Design the body of a drive wheel for an indoor robot, between its axle and its tyre. Four wheels a robot, 80 a year.

Datum is the axle's 25 mm shoulder, against which the wheel sits. Outward of it the axle is 19.96 mm across and 27 mm long. It carries a 6 × 6 × 22 mm round-ended key, centred 13.5 mm out and standing 2.5 mm proud. The axle's end has an M6 thread, for a screw with a 30 mm washer.

The tyre is a polyurethane ring, 180 mm outside, 30 mm wide, with a bore of 140.12 mm, to be bonded on. The gearbox's face lies 1 mm behind the shoulder and does not turn with the wheel.

Each wheel carries 675 N, and up to 1,350 N on uneven floors. Drive torque is 26 N m, with peaks of 62 N m in both directions.

The key decides the material. At 62 N m it presses with 62 / 0.010 = 6,200 N on 16 × 2.5 mm of keyway, or 155 MPa, and it reverses. Grey iron bears several times that in compression, and it turns and broaches cleanly.

The blank is continuous-cast bar, turned to 140 mm, which leaves 0.12 mm on the diameter for the tyre's adhesive. The width is 30 mm, like the tyre. As the axle is only 27 mm long, the washer clamps the wheel against the shoulder and not the axle's end.

A solid disc would weigh 3.3 kg. A ring-shaped dish 9 mm deep in each face takes off 1.2 kg. It leaves a 12 mm web, an 8 mm rim under the tyre and a 58 mm hub, wider than the washer. Nothing stands beyond the inner face, so the 1 mm to the gearbox stays free.

The keyway is broached right through, and the iron is painted against rust, with the fits masked.

The part in CadQuery (millimetres):

```python
"""Wheel centre. z runs outward along the axle, whose shoulder lies at z = 30."""

import cadquery as cq

LEAD_IN = 0.5
KEYS = {20: (6, 6, 3.5)}  # DIN 6885 by shaft: width, height, depth in the shaft
WHEEL_IN = 30
WHEEL_OUT = 60
RIM_D = 140
RIM_BORE = 124
WHEEL_HUB_D = 58
WHEEL_DISH = 9
DISH_R = 3.05


def keyway_top(shaft_d):
    _, height, depth = KEYS[shaft_d]
    return shaft_d / 2 - depth + height + 0.3


def keyway(shaft_d, z0, z1):
    width = KEYS[shaft_d][0] + 0.02
    return cq.Workplane("XY", origin=(0, 0, z0)).box(
        keyway_top(shaft_d), width, z1 - z0, centered=(False, True, False)
    )


def dish(face):
    return (
        cq.Workplane("XY", origin=(0, 0, face - WHEEL_DISH))
        .circle(RIM_BORE / 2)
        .circle(WHEEL_HUB_D / 2)
        .extrude(2 * WHEEL_DISH)
        .edges("%CIRCLE")
        .fillet(DISH_R)
    )


def make_wheel_centre():
    return (
        cq.Workplane("XY", origin=(0, 0, WHEEL_IN))
        .circle(RIM_D / 2)
        .circle(20 / 2)
        .extrude(WHEEL_OUT - WHEEL_IN)
        .edges("%CIRCLE")
        .chamfer(LEAD_IN)
        .cut(dish(WHEEL_IN))
        .cut(dish(WHEEL_OUT))
        .cut(keyway(20, WHEEL_IN, WHEEL_OUT))
    )


result = make_wheel_centre()
```
